When a model helicopter flies inverted, its rotor pushes the 10 mm mast down through the frame with 130 N. This part stops the mast at its lower ball bearing and takes out the end play, which is set at assembly. The bearing's inner ring is 12.9 mm across; it lies 3 mm below the top of its housing, in a 15 mm hole. The frame's sides stand 23 mm from the mast's axis. The part turns with the mast at 2,000 rpm, must not mark its ground surface, and is needed 1,000 times a year.

A slit clamp can be pushed down against the bearing and tightened there, which removes the play without a shoulder on the mast. It also grips all round, where a grub screw would dent the ground surface.

The neck is 12.8 mm across, so it touches only the inner ring, and 3.5 mm high, so the body clears the housing by 0.5 mm. The body is a 16 mm disc, 7 mm high, with two ears at a 3.4 mm slit. One M3 screw closes them. At a friction of 0.15 on two halves, 130 N needs about 430 N from the screw, well within an M3.

Ears and screw are out of balance by less than 1 N at 2,000 rpm. The collar is milled from 6061-T6 in one set-up, then faced; the screw's hole is drilled in a jig.

The part in CadQuery (millimetres):

```python
"""Mast collar. A slit clamp; its neck stands on the lower bearing's inner ring and carries the rotor's downward thrust."""

import cadquery as cq

CLEAR = {2.5: 2.7, 3: 3.2}
LEAD = 0.3
BLEND = 3.2
MAST_D = 10

COLLAR_NECK, COLLAR_H, COLLAR_EAR = 3.5, 10.5, 5
COLLAR_SCREW = (10.5, (COLLAR_NECK + COLLAR_H) / 2)

x, z = COLLAR_SCREW

ears = (
    cq.Workplane("XY", origin=(0, 0, COLLAR_NECK))
    .box(x + 3.5, 2 * COLLAR_EAR, COLLAR_H - COLLAR_NECK, centered=(False, True, False))
    .edges("|Z and >X")
    .fillet(1)
)

# The inside corners are rounded for the cutter.
part = (
    cq.Workplane("XY", origin=(0, 0, COLLAR_NECK))
    .circle(16 / 2)
    .extrude(COLLAR_H - COLLAR_NECK)
    .union(ears)
    .edges("|Z")
    .edges("<X")
    .fillet(BLEND)
)

neck = cq.Workplane("XY").circle(12.8 / 2).extrude(COLLAR_NECK)
part = part.union(neck)

# A bore with its lead-in, here for the mast.
part = (
    part.faces(">Z")
    .workplane(origin=(0, 0, 0))
    .cskHole(MAST_D, MAST_D + 2 * LEAD, 90)
)

slit = cq.Workplane("XY").box(x + 4, 2 * 1.7, COLLAR_H, centered=(False, True, False))
part = part.cut(slit)

screw = cq.Workplane("XZ", origin=(x, 0, z))
part = part.cut(screw.circle(CLEAR[3] / 2).extrude(COLLAR_EAR))
part = part.cut(screw.circle(3 / 2).extrude(-COLLAR_EAR))

result = part
```
